Between a car's coil spring and its steel seat something must stop noise and wear and keep the coil in place. The datum is the centre of the spring's lowest coil; angles run the way that the wire climbs.

- Wire: 15 mm, coil radius 62 mm. The wire's end is at 90°, and the coil lies flat to about 270°, then climbs 2 mm and widens to 64.5 mm radius by 360°.
- Seat: flat track 10 mm below the wire's centre, from 55 to 70 mm radius, 3 mm thick. Its edges bend down, and at 264° the steel ends at 71 mm. It is cut off straight 54 mm from the centre on the 0° side. Two 8 mm holes lie at 62 mm radius, at 120° and 240°.
- Load: 1.7 to 5.5 kN, never released
- The coil must not turn or climb outward.
- It must stay on the seat during assembly.
- Water, salt, grit; 50,000 a year.

Constant squeezing and millions of small movements suit natural rubber, compression moulded in one piece.

The pad is a 5 mm ring from 49 to 76 mm radius, cut straight where the seat ends. A round groove holds the wire and is 0.2 mm tighter than it, so over the flat half turn the wire beds in without a gap for grit. That leaves 2.7 mm of rubber beneath. Past 270° the wire climbs, and at 1.7 kN about 1 mm stands open beneath it at the pad's end. Grit can get in there, and only the spring's paint guards the wire. So the pad as drawn fails against grit: past 270° the groove and the rubber under it must climb and widen with the wire, to about 1.3 mm higher at the pad's end. The groove is 10.6 mm wide at the pad's top, so over the flat half turn 5.5 kN gives about 2.7 MPa.

A block 8 mm thick stands across the groove at 90°; the wire's end butts against it, so the spring can't turn that way. A lug at 264° rises outside the wire and guides the coil into place. It can't hold the coil under load, since 7 of its 8 mm hang past the steel and the rubber bends away. The groove does that: it is 2.3 mm deep, and to climb out the wire would have to lift a load of at least 1.7 kN.

Two pegs of 8.4 mm press into the seat's 8 mm holes and hold the pad until the spring is on. They are 6 mm long, so they reach right through the sheet.

CAD program (CadQuery, mm):

```python
"""Lower isolator."""

from math import cos, radians, sin
import cadquery as cq

WIRE = 15
BEDDED = 0.2
FOOT_COIL_R = 62
SEAT_X = -6
COIL_START = 0.25  # turns from +x
TRACK = -10
TRACK_IN = 51
SEAT_CUT = 48
PAD_TOP, PAD_R, LUG_ANGLE, LUG_W, LUG_T, LUG_H = -5, 76, 264, 20, 8, 11
PEG_D, PEG_L, PEG_GRIP, PEG_ANGLES = 8, 6, 0.2, (120, 240)


def polar(r, angle):
    return r * cos(radians(angle)), r * sin(radians(angle))


PEGS = [polar(FOOT_COIL_R, angle) for angle in PEG_ANGLES]

track = cq.Workplane("XY", origin=(0, 0, TRACK))

pad = (
    track.circle(PAD_R).circle(TRACK_IN - 2)
    .extrude(PAD_TOP - TRACK)
    .edges("%CIRCLE").fillet(1)
)

# the lug that guides the coil into its groove
lug = (
    cq.Workplane("XY", origin=(0, 0, TRACK))
    .transformed(rotate=(0, 0, LUG_ANGLE))
    .center(PAD_R - 2, 0)
    .rect(LUG_T, LUG_W)
    .extrude(LUG_H)
    .edges("|Z").fillet(2)
    .faces(">Z").edges().fillet(1.5)
)

groove = cq.Workplane(obj=cq.Solid.makeTorus(FOOT_COIL_R, WIRE / 2 - BEDDED))

# the stop for the wire's end
stop = (
    cq.Workplane("XY", origin=(0, 0, TRACK))
    .transformed(rotate=(0, 0, 360 * COIL_START))
    .center(FOOT_COIL_R, -LUG_T / 2)
    .rect(WIRE + 2, LUG_T)
    .extrude(LUG_H + 3)
    .edges("|Z").fillet(2)
)

pegs = (
    cq.Workplane("XY", origin=(0, 0, TRACK))
    .pushPoints(PEGS)
    .circle(PEG_D / 2 + PEG_GRIP)
    .extrude(-PEG_L)
)

beyond_seat = (
    cq.Workplane("YZ", origin=(SEAT_CUT - SEAT_X, 0, 0))
    .rect(4 * PAD_R, 4 * PAD_R)
    .extrude(PAD_R)
)

result = pad.union(lug).cut(groove).union(stop).union(pegs).cut(beyond_seat)
```
